- The scooping face of one of a refuse grab's six tines. It also closes the inner side of the tine's hollow spine.
- Datum: the tine's pivot, x outward, y up. The grab's axis is at x −380, and the tines stand 60° apart.
- Two 15 mm webs are welded to its outer side. They are 130 mm over their outsides at the pivot and close in by 1.2° each.
- The webs' edge is straight past the hub, then curves at 420 mm radius about (70, −640). From 50° below horizontal it flattens to 1,730 mm radius for another 18°.
- A wear tip, 96 mm wide, continues from the lower end.
- The six tines together hold 1,400 kg of refuse, with 1.6 m³ between them when shut. Refuse may bulge through gaps, but blades must never touch.
- Each tip presses with up to 14 kN. Keep the tine light.
- Yearly need: 180.

Mass decides the width. Blades that met when shut would be about 950 mm wide at the bulge. Matted refuse bridges a gap, so this one is 552 mm there, and from there to the tip it takes a little over half of the room.

The blade is a single piece of 10 mm S355, laser-cut flat as a leaf with a stalk, then rolled to 410 mm inside and to 1,720 mm toward the toe. Both curves bend one way only, so rolls can make them without a die. The leaf narrows to 104 mm at the end, to meet the tip.

The stalk is 112 mm wide, narrower than the webs are over their outsides at the root. That leaves a ledge there for the weld that closes the spine.

A sixth of the payload, 2.3 kN over about 0.45 m², is 0.005 N/mm². On the 224 mm overhang this bends the plate with only 8 N/mm². The thickness is there for wear and knocks.

The part in FreeCAD (millimetres):

```python
"""Tine blade."""

import FreeCAD as App
import Part
from FreeCAD import Vector
from math import asin, atan2, cos, degrees, radians, sin

BLADE_T = 10
ROOT_R = 65
BELLY_CENTRE, BELLY_R = Vector(70, -640, 0), 410
KNEE = -50  # where the main arc runs into the flatter toe
BELLY_TOE_R, BELLY_TOE = 1720, 18
BELLY_STRAIGHT = 390
STALK_W, LEAF_FROM = 112, 39
LEAF_WIDTHS = [STALK_W, 390, 524, 552, 540, 502, 454, 400, 342, 282, 222, 162, 104]  # at even steps to the tip


def polar(length, angle):
    return Vector(length * cos(radians(angle)), length * sin(radians(angle)), 0)


BELLY_FROM = degrees(atan2(BELLY_CENTRE.x, -BELLY_CENTRE.y) + asin((BELLY_R + BLADE_T + ROOT_R) / BELLY_CENTRE.Length))
TOE_CENTRE = BELLY_CENTRE + polar(BELLY_R - BELLY_TOE_R, KNEE)


def arc(centre, radius, start, end):
    points = [centre + polar(radius, angle) for angle in (start, (start + end) / 2, end)]
    return Part.Arc(*points).toShape()


def belly_line(out, end=KNEE, toe=BELLY_TOE):
    """A straight, the main arc and the toe's flatter arc, moved outward by out."""
    first = BELLY_CENTRE + polar(BELLY_R + out, BELLY_FROM)
    edges = [
        Part.LineSegment(first + polar(BELLY_STRAIGHT, BELLY_FROM + 90), first).toShape(),
        arc(BELLY_CENTRE, BELLY_R + out, BELLY_FROM, end),
    ]
    if toe:
        edges.append(arc(TOE_CENTRE, BELLY_TOE_R + out, end, end - toe))
    return edges


def band(inner, outer):
    """The section of a rolled plate between its two faces."""
    ends = [
        Part.LineSegment(inner[0].Vertexes[0].Point, outer[0].Vertexes[0].Point).toShape(),
        Part.LineSegment(inner[-1].Vertexes[-1].Point, outer[-1].Vertexes[-1].Point).toShape(),
    ]
    return Part.Face(Part.Wire(Part.sortEdges(inner + outer + ends)[0]))


def extrude_both(face, amount):
    return face.translated(Vector(0, 0, -amount)).extrude(Vector(0, 0, 2 * amount))


def middle(station):
    """The point on the leaf's middle line at a fraction of its length, and the outward direction there."""
    main_r, toe_r = BELLY_R + BLADE_T / 2, BELLY_TOE_R + BLADE_T / 2
    main_length = main_r * radians(LEAF_FROM - KNEE)
    along = station * (main_length + toe_r * radians(BELLY_TOE))
    if along <= main_length:
        angle = LEAF_FROM - degrees(along / main_r)
        return BELLY_CENTRE + polar(main_r, angle), polar(1, angle)
    angle = KNEE - degrees((along - main_length) / toe_r)
    return TOE_CENTRE + polar(toe_r, angle), polar(1, angle)


section = band(belly_line(0), belly_line(BLADE_T))
stations = [k / (len(LEAF_WIDTHS) - 1) for k in range(len(LEAF_WIDTHS))]

outlines = []
for station, width in zip(stations, LEAF_WIDTHS):  # the leaf's outline, square to the plate
    point, outward = middle(station)
    across = outward * (2 * BLADE_T)
    side = Vector(0, 0, width / 2)
    # the loft is spaced by the outline's first corner, which lies on the inner side
    corners = [point - across - side, point + across - side, point + across + side, point - across + side]
    outlines.append(Part.makePolygon(corners + corners[:1]))
leaf = Part.makeLoft(outlines, True, False, False, 8)
leaf = leaf.common(extrude_both(section, max(LEAF_WIDTHS)))

# the stalk, which closes the spine's belly
stalk_section = band(belly_line(0, LEAF_FROM, 0), belly_line(BLADE_T, LEAF_FROM, 0))
stalk = extrude_both(stalk_section, STALK_W / 2)

result = leaf.fuse(stalk).removeSplitter()
Part.show(result)
```
